Two parallel rods guide the scanning carriage of an optical reader. Their rear ends are fixed; this part holds the front ends and lets a fitter level the scan. The datum is the main rod's axis, seen from the front.

- Rods of 5.97 mm pass through; the second lies 60.5 mm to the left at the same height
- It lies against a flat vertical frame face with M3 threads 14 and 38 mm left of the datum, at rod height
- Two M3 pan-head screws clamp it, each with a 9 x 0.8 mm washer
- The main rod passes a 9 mm hole in the frame; both rods together must shift up or down as far as that allows and 0.8 mm to each side, and roll slightly, then stay clamped
- The rods' spacing must not change during setting
- The carriage weighs about 0.1 kg
- A spring stands from 12 mm right of the datum
- 3,000 a year

Keeping the rods' spacing while everything else moves calls for one rigid piece with both holes in it. A flat plate does that. It is laser-cut from 1.5 mm galvanised sheet in one set-up, so the 60.5 mm doesn't depend on a fold or a second clamping. The 6.1 mm holes leave the rods 0.13 mm of play.

The adjustment lies in two upright slots, 7.4 x 4.8 mm. An M3 screw can move (7.4 - 3) / 2 = 2.2 mm up or down in them, beyond the 1.5 mm that the main rod has in the frame, and (4.8 - 3) / 2 = 0.9 mm to each side. Different heights at the two slots give the roll. The washers are needed: with a screw 0.9 mm to one side, its 5.6 mm head alone would miss the slot's far edge by 0.5 mm, while the 9 mm washer still laps it by at least 1.1 mm.

The outline is 14 mm high and ends 7.5 mm beyond each rod's axis, which clears the spring. Tumbling takes off the burrs, so that the plate lies flat and slides while it is being set.

CAD program (CadQuery, mm):

```python
"""Guide plate. X runs to the right, Y to the rear and Z up; the main rod's axis is at X = 248, Z = 94, and the frame's face at Y = 11."""

import cadquery as cq

SHEET = 1.5
GUIDES, GUIDE_Z = (248, 187.5), 94
FRAME_FRONT = 11
GUIDE_PLATE_H, GUIDE_PLATE_LAND = 14, 7.5
GUIDE_PLATE_SCREWS, GUIDE_PLATE_SLOT = [(x, GUIDE_Z) for x in (210, 234)], (7.4, 4.8)

plate = (
    cq.Workplane("XZ", origin=(0, FRAME_FRONT, 0))
    .center(sum(GUIDES) / 2, GUIDE_Z)
    .rect(max(GUIDES) - min(GUIDES) + 2 * GUIDE_PLATE_LAND, GUIDE_PLATE_H)
    .extrude(SHEET)
    .edges("|Y")
    .fillet(2)
)

holes = (
    cq.Workplane("XZ", origin=(0, FRAME_FRONT, 0))
    .pushPoints([(x, GUIDE_Z) for x in GUIDES])
    .circle(6.1 / 2)
    .extrude(SHEET)
)

slots = (
    cq.Workplane("XZ", origin=(0, FRAME_FRONT, 0))
    .pushPoints(GUIDE_PLATE_SCREWS)
    .slot2D(*GUIDE_PLATE_SLOT, 90)
    .extrude(SHEET)
)

result = plate.cut(holes).cut(slots)
```
